- Keeps a motor's front bearing in its seat whichever way up the motor hangs.
- Bearing: outer ring 40 across, with a flat land from 34 to 40; inside that are its seal and inner ring, which must not be touched.
- The ring stands 0.2 mm proud of the casting's face, give or take its width tolerance, and must always be clamped.
- Casting: flat face 66 across, concentric with the bearing; three M4 threads 9 deep on a 52 circle, for screws 10 long.
- A 21.5 mm shaft turns in the middle at 3,000 rpm.
- Axial load: the rotor's weight, 16 N, plus handling.
- Dry, inside the motor. 3,000 a year.

A flat ring does this, so it is laser cut from 2.5 mm S235, tumbled and zinc plated. There is no tool to pay for and nothing to turn.

The bore is 34, the inner edge of the bearing's land. The plate therefore presses on the full width of the outer ring and stays off the seal, and the shaft has more than 6 mm all round. The outside is 65, just within the 66 face.

Three 4.5 holes on the 52 circle take the M4 screws. Through 2.5 mm of plate a 10 mm screw has about 7.5 left, which fits the 9 mm thread.

The ring stands proud, so the plate touches it before the casting and bends slightly as the screws are drawn down. This keeps the bearing clamped without a shim. The price is that the three screws must be tightened in turn.

The model, in CadQuery:

```python
"""Bearing retainer."""

import cadquery as cq

CLEAR = {3: 3.4, 4: 4.5, 5: 5.5, 8: 9}  # ISO 273 clearance holes
RETAINER_D, RETAINER_BORE, RETAINER_T = 65, 34, 2.5
RETAINER_PCD = 52
RETAINER_M = 4
RETAINER_ANGLE = 90

retainer = (
    cq.Workplane("XY")
    .circle(RETAINER_D / 2)
    .circle(RETAINER_BORE / 2)
    .polarArray(RETAINER_PCD / 2, RETAINER_ANGLE, 360, 3)
    .circle(CLEAR[RETAINER_M] / 2)
    .extrude(RETAINER_T)
)

result = retainer
```
